The laminated iron core of a linear motor hangs under a carriage and is pulled toward the magnets below. Grooves across the core's back take anchors for its screws.

- Groove: T-shaped, through a 30 mm stack. Foot 12.3 mm wide and 3.65 mm high, neck 7.3 mm wide, lips 2.7 mm thick. Its punched corners have radii of 0.3 mm.
- Two M4 screws per groove, 8 mm each side of the stack's middle, reach 5 mm past the core's back.
- The core's back, not the anchor, must seat on the carriage.
- Resin covers the stack by 5 mm on both sides. At one resin face, 3.4 mm below the core's back and on the groove's centre line, an M2.5 screw holds a circuit board or an earth terminal. It reaches in 4.5 mm.
- Load per groove: 220 N pull, 90 N across the groove.
- The anchor must conduct to earth.
- 4,200 a year.

Loose nuts would leave nothing for the board to screw to, so one bar fills each groove and runs on to the resin's face, 35 mm long. Mild steel S235 takes good threads, conducts, and carries some of the flux that the groove interrupts. It is sawn from bright flat bar, stepped and chamfered on both sides, tapped and zinc plated.

The foot is 12 × 3.5 mm and the neck 7 mm wide, so there is 0.15 mm of play on each side. Sharp upper edges on the foot would foul the radii in the groove's corners by about 0.04 mm, even with the bar in the middle, and keep the foot from lying flat against the lips. The foot's four long edges are therefore chamfered 0.3 mm, as wide as the radii, so it lies flat even with the bar against one side. The screws' preload strains the foot more than the pull does: at 2 kN a screw, each wing takes 2 kN, at most 2.2 mm out from the neck, and 2000 × 2.2 / 61 is about 72 MPa.

At 6 mm high, the bar ends 0.2 mm below the core's back when its foot is drawn against the lips. The screws therefore clamp iron to carriage. They reach 4.8 mm into the bar and find 4.5 mm of thread under the hole's chamfer, tapped right through.

The M2.5 thread in the end is 5.5 mm deep and stops short of the nearer M4 hole.

The part in CadQuery (millimetres):

```python
"""Core key. Runs through the stack and on to the resin's face, where its end takes a screw of the circuit board or the earth terminal.

z = 0 is the foot's underside, 6.2 below the core's back; y = 0 is the stack's middle, and the resin's face is at y = -20.
"""

from math import radians, tan
import cadquery as cq

PITCH = {2.5: 0.45, 3: 0.5, 4: 0.7, 5: 0.8}
CORE_DRILL = {2.5: 2.05, 3: 2.5, 4: 3.3, 5: 4.2}
RUN_OUT = 3  # pitches of drilled hole under a blind thread
DRILL_POINT = 118
MOUTH = 0.3
SHEET_T = 0.5
SHEETS = 60
STACK = SHEET_T * SHEETS
KEY_FOOT = 12
KEY_FOOT_H = 3.5
KEY_EDGE = 0.3  # chamfer on the foot's long edges, clear of the radii in the groove's corners
KEY_NECK = 7
KEY_H = 6
KEY_SCREW_Y, KEY_END_Z, KEY_THREAD = 8, 2.8, 5.5
POT_W = 40
SIDES = (-1, 1)


def mirrored(half):
    """A closed outline, from its right half going up."""
    return [*half, *((-x, y) for x, y in reversed(half))]


def blind_hole(plane, d, depth, drill_d, drill_depth):
    """A chamfered hole along the plane's y, finished to d, that ends in its drill's point."""
    point = drill_depth + drill_d / 2 / tan(radians(DRILL_POINT / 2))
    corners = [(0, 0), (0, point), (drill_d / 2, drill_depth), (drill_d / 2, depth), (d / 2, depth), (d / 2, MOUTH), (d / 2 + MOUTH, 0)]
    return cq.Workplane(plane).polyline(corners).close().revolve(360, (0, 0), (0, 1))


def tap(plane, size, depth):
    return blind_hole(plane, size, depth, CORE_DRILL[size], depth + RUN_OUT * PITCH[size])


KEY_SECTION = mirrored([(KEY_FOOT / 2 - KEY_EDGE, 0), (KEY_FOOT / 2, KEY_EDGE), (KEY_FOOT / 2, KEY_FOOT_H - KEY_EDGE),
                        (KEY_FOOT / 2 - KEY_EDGE, KEY_FOOT_H), (KEY_NECK / 2, KEY_FOOT_H), (KEY_NECK / 2, KEY_H)])

result = (
    cq.Workplane("XZ", origin=(0, STACK / 2, 0))
    .polyline(KEY_SECTION).close()
    .extrude((STACK + POT_W) / 2)
    .copyWorkplane(cq.Workplane("XY", origin=(0, 0, KEY_H)))
    .pushPoints([(0, side * KEY_SCREW_Y) for side in SIDES])
    .cskHole(4, 4 + 2 * MOUTH, 90)
    .cut(tap(cq.Plane.named("XY", origin=(0, -POT_W / 2, KEY_END_Z)), 2.5, KEY_THREAD))
)
```
